Please lay out the winding of one stator pole. The motor has eight, so 40,000 are needed a year. Take the shaft's axis as origin, x out along the pole and y across it.

The lined pole is 8.5 mm wide and its stack 121.8 mm long. At each end the wire turns over a half-round saddle of 4.25 mm radius, centred 1.2 mm beyond the stack. Wire centres may lie between x = 28.0 and 35.8 mm. The next pole is 45° away, and a lane of 5 mm must stay open between finished coils for the winding needle.

Each coil carries 3.5 A continuously and should have about 0.25 ohm. The magnetic design asks for 112 ampere-turns. Both tails end at the rear, in 1.2 mm holes of a board whose far face is 13.3 mm beyond the stack. The holes are at (28.0, 4.7) and (31.1, −5.2).

112 ampere-turns at 3.5 A is 32 turns. Enamelled copper of 0.9 mm, 0.95 mm over the enamel, makes a coil 9.2 m long: 0.0172 x 9.2 / 0.636 = 0.25 ohm, at 5.5 A/mm².

Nine rows at 0.97 mm pitch fill the height from 28.0 to 35.75 mm. The first layer lies directly on the liner, and later ones are stacked on it, the fifth with only two full turns. That keeps more than 5 mm open to the next coil.

The start tail comes straight down from its hole along the innermost row. Later layers leave that row free, so no turn crosses the tail. The wire climbs from layer to layer at the front end, away from the board.

The last strand finishes far out at y = −8.6 mm. It begins another turn over the saddle, then bends back upright at its hole. Both tails stand 1 mm through the board for soldering.

CAD program (FreeCAD, mm):

```python
"""Coil."""

import math
import FreeCAD as App
import Part
from FreeCAD import Vector

STATOR_SHEET, STATOR_SHEETS = 0.35, 348
STACK = STATOR_SHEET * STATOR_SHEETS  # held to half a sheet by the count
POLE_W = 8
YOKE = 36.5
SLOT_R = 0.75
WIRE = 0.95
WIRE_PITCH = 0.97
TURNS, ROWS = 32, 9
LINER = 0.25
CHEEK = 1.2
GUARD_H = 11.7
FIRST_ROW = YOKE - SLOT_R - (ROWS - 1) * WIRE_PITCH
SADDLE_R = POLE_W / 2 + LINER
BOARD_T = 1.6
TAIL, CRANK_ANGLE, CRANK_R = GUARD_H + BOARD_T + 1, 45, 3  # the last turn is cranked up to its hole


def coil_strands(turns=TURNS):
    """Where each straight strand lies, in winding order: (out from the shaft, across the pole).

    The first layer lies on the liner, and the wire climbs to the next at the front; the innermost row is left to the starting tail.
    """
    strands, row, across, step = [], 0, SADDLE_R + WIRE / 2, 1
    for _ in range(turns):
        strands.append((FIRST_ROW + row * WIRE_PITCH, across))
        if row == (ROWS - 1 if step > 0 else 1):
            across, step = across + WIRE_PITCH, -step
        strands.append((FIRST_ROW + row * WIRE_PITCH, -across))
        row += step
    return strands


def tail_crank():
    """The last strand starts on another turn and bends back to upright: the middle and the end of each of the two bends."""
    last, following = (Vector(*strand, STACK + CHEEK) for strand in coil_strands(TURNS + 1)[-3:-1])
    angle = math.radians(CRANK_ANGLE)
    toward = following - last
    radius = toward.Length / 2
    toward.normalize()
    half_stride, stride = (toward * (1 - math.cos(a)) + Vector(0, 0, math.sin(a)) for a in (angle / 2, angle))
    knee = last + stride * radius
    foot = knee + stride * CRANK_R
    return last + half_stride * radius, knee, foot - half_stride * CRANK_R, foot


COIL_TAILS = [coil_strands()[0], tuple(tail_crank()[-1])[:2]]  # start, end

strands, (knee_mid, knee, foot_mid, foot) = coil_strands(), tail_crank()
front, rear = -CHEEK, STACK + CHEEK
path = []
for k, strand in enumerate(strands):
    start, end = (front, rear) if k % 2 else (rear if k else STACK + TAIL, front)
    here = Vector(*strand, end)
    path.append(Part.LineSegment(Vector(*strand, start), here).toShape())
    if k + 1 < len(strands):
        there = Vector(*strands[k + 1], end)
        rise = (there - here).Length / 2
        middle = (here + there) * 0.5 + Vector(0, 0, rise if end > start else -rise)
        path.append(Part.Arc(here, middle, there).toShape())
    else:
        path.append(Part.Arc(here, knee_mid, knee).toShape())
path.append(Part.Arc(knee, foot_mid, foot).toShape())
path.append(Part.LineSegment(foot, Vector(*COIL_TAILS[1], STACK + TAIL)).toShape())

profile = Part.Wire(Part.makeCircle(WIRE / 2, Vector(*COIL_TAILS[0], STACK + TAIL), Vector(0, 0, 1)))
coil = Part.Wire(path).makePipeShell([profile], True, False)

result = coil
Part.show(result)
```
